This lid closes a benchtop centrifuge and carries its sight window. Measure from the rotor's axis and the deck's top. The deck is 276 mm wide and reaches 141.5 mm forward and 152 mm back, its front bowed to 875 mm radius. Two hinge arms offer flat tabs 18 mm up, drilled 93.25 mm to each side, 119 and 143 mm behind; their pins also lie 143 mm behind. A steel liner, its top face 6.8 mm up, closes the underside, with holes at ±101 × ±106 mm and a 48 mm opening in the middle. The window, a clear cup 25.8 mm across and 7 mm high with a gate mark under its rim, is glued in on the axis. At the front edge, opening may take 15 N, and the open lid may be pushed back with 40 N. Height limit: 78 mm up. Indoors; 4,000 a year.

The lid has to be light, yet lead a push on its front edge into two small hinge tabs. I mould it in ABS: at 4,000 a year, one tool forming skirt, bosses and window seat together pays. The outer wall is 2.5 mm, so the top weighs about 220 g (281 × 298 × 2.5 mm at 1.05 g/cm³).

The 40 N push acts 287 mm from the pins and makes 11.5 N m. A cross rib 16 mm deep, 106 mm behind the axis, and two ribs running back from it through the arm bosses lead this into the skirt.

The liner's 48 mm opening would let spray into the lid's hollow, so a thin collar runs from the roof down to the liner around it. The window stands in a 7 mm well, flush with the top, over a 20 mm opening. A groove 0.8 mm deep in its seat takes the gate mark and spare glue. The sides step down 5 mm.

The model, in build123d:

```python
"""Lid. The rotor's axis is the z axis, y points back, and the deck's top lies at z = 222."""

from math import radians, sin, tan
from build123d import *

HALF_W, REAR, FRONT, BOW_R, CORNER_R = 138, 152, 141.5, 875, 8
DRAFT = 1
BODY_DRAFT = 0.6
EDGE_R = 3
LID_Z, LEDGE_Z, LID_TOP, LID_WALL, LID_OVER, STEP_X = 227, 246, 251, 2.5, 2.5, (116.5, 120.5)
LID_BOSS_R, LID_PILOT = 4, 2.8  # for 3.5 tapping screws
WELL_D, WELL_DEPTH, SIGHT_D = 26, 7, 20
SEAT_GROOVE = (11, 0.8)  # inner radius and depth; it takes the window's gate and spare glue
LINER_Z = 228
LINER_T = 0.8
LINER_HOLE = 48
LINER_SCREWS = [(x, y) for x in (-101, 101) for y in (-106, 106)]
ARM_X = 104
ARM_T = 2.5
PIN_Y = 143
PIN_Z = 210
LID_RIB = (2, 16)
RIB_ROOT = 0.8
TAB_Z = 30
TAB_HOLE_X = 12
TAB_HOLES = (-24, 0)
LEAN = tan(radians(BODY_DRAFT))
DOWN = (Align.CENTER, Align.CENTER, Align.MAX)
ARM_SCREWS = [(s * (ARM_X + ARM_T / 2 - TAB_HOLE_X), PIN_Y + y) for s in (-1, 1) for y in TAB_HOLES]


def outline(*corners):
    """A polygon; a third number rounds its corner."""
    with BuildSketch() as sketch:
        Polygon(*[c[:2] for c in corners], align=None)
        for x, y, *radius in corners:
            if radius:
                fillet(sketch.vertices().sort_by_distance((x, y, 0))[0], radius[0])
    return sketch.sketch


def turned(*corners):
    """A half section of (r, z) corners, revolved about z."""
    with BuildPart() as part:
        revolve(Plane.XZ * outline(*corners), Axis.Z)
    return part.part


def boss(r, height, pilot):
    """A cored screw boss with draft, standing on its free end."""
    return turned((pilot / 2, 0), (r, 0), (r + height * LEAN, height), (pilot / 2 - height * LEAN, height))


def plan(inset, front=FRONT, radius=BOW_R):
    """The case seen from above."""
    with BuildSketch() as sketch:
        with Locations((0, radius - front)):
            Circle(radius - inset)
        with Locations((0, REAR - inset)):
            Rectangle(2 * (HALF_W - inset), 400, align=(Align.CENTER, Align.MAX), mode=Mode.INTERSECT)
        fillet(sketch.vertices(), max(CORNER_R - inset, 2))
    return sketch.sketch


def lid_form(inset):
    inner, outer = (x - inset / 2 for x in STEP_X)
    side = [(200, LID_Z), (200, LEDGE_Z - inset), (outer, LEDGE_Z - inset, 2 + inset), (inner, LID_TOP - inset, 4 - inset)]
    with BuildPart() as part:
        extrude(Pos(0, 0, LID_Z) * plan(inset - LID_OVER), LID_TOP - LID_Z + 1, taper=DRAFT)
        extrude(Plane.XZ * outline(*side, *[(-x, *rest) for x, *rest in side[::-1]]), 200, both=True, mode=Mode.INTERSECT)
        walls = [f for f in part.faces() if abs(f.normal_at().Z - sin(radians(DRAFT))) < 0.001]
        fillet([e for f in walls for e in f.edges() if e.bounding_box().min.Z > LID_Z + 1], max(EDGE_R - inset, LID_WALL / 2))
    return part.part


def lid_room():
    """The hollow of the lid, less the ribs that lead the arms' moment from their bosses to the skirt."""
    y = LINER_SCREWS[-1][1]
    with BuildPart() as room:
        add(lid_form(LID_WALL))
        with BuildSketch(Plane.XY.offset(LID_TOP)):
            with Locations((0, y)):
                Rectangle(2 * HALF_W + 10, LID_RIB[0])
        extrude(amount=-LID_WALL - LID_RIB[1], taper=DRAFT / 2, mode=Mode.SUBTRACT)
        with BuildSketch(Plane.XY.offset(LID_TOP)):
            with Locations([(x, y) for x, _ in ARM_SCREWS[::2]]):
                Rectangle(LID_RIB[0], 60, align=(Align.CENTER, Align.MIN))
        extrude(amount=PIN_Z + TAB_Z - LID_TOP, taper=DRAFT / 2, mode=Mode.SUBTRACT)
        flanks = [f for f in room.faces() if abs(f.normal_at().Z - sin(radians(DRAFT / 2))) < 0.001]
        fillet([e for f in flanks for e in f.edges() if e.bounding_box().max.Z > PIN_Z + TAB_Z + 1], RIB_ROOT)
    return room.part


roof, well, liner = LID_TOP - LID_WALL, LID_TOP - WELL_DEPTH, LINER_Z + LINER_T
with BuildPart() as lid:
    add(lid_form(0))
    add(lid_room(), mode=Mode.SUBTRACT)
    with Locations([(x, y, roof) for x, y in LINER_SCREWS + ARM_SCREWS]):
        Cylinder(LID_BOSS_R - 1, roof - LID_Z, align=DOWN, mode=Mode.SUBTRACT)
    with BuildSketch(Plane.XY.offset(roof)):  # ribs
        with GridLocations(120, 0, 2, 1):
            Rectangle(1.4, 260)
        with GridLocations(0, 120, 1, 2):
            Rectangle(220, 1.4)
    extrude(amount=-3)
    with Locations([(x, y, liner) for x, y in LINER_SCREWS]):
        add(boss(LID_BOSS_R, roof - liner, LID_PILOT))
    with Locations([(x, y, PIN_Z + TAB_Z) for x, y in ARM_SCREWS]):
        add(boss(LID_BOSS_R, roof - PIN_Z - TAB_Z, LID_PILOT))
    with Locations((0, 0, liner)):  # collar that shuts the lid's hollow off from the chamber
        add(boss(LINER_HOLE / 2 + 1.2, roof - liner, LINER_HOLE))
    add(turned((0, well - LID_WALL), (WELL_D / 2 + 1.8, well - LID_WALL, 1), (WELL_D / 2 + 2, roof), (0, roof)))
    groove = [(SEAT_GROOVE[0], well), *[(r, well - SEAT_GROOVE[1]) for r in (SEAT_GROOVE[0] + 0.1, WELL_D / 2 - 0.17)]]
    add(turned((0, well - LID_WALL), (SIGHT_D / 2, well - LID_WALL), (SIGHT_D / 2, well), *groove, (WELL_D / 2, LID_TOP), (0, LID_TOP)), mode=Mode.SUBTRACT)

result = lid.part
```
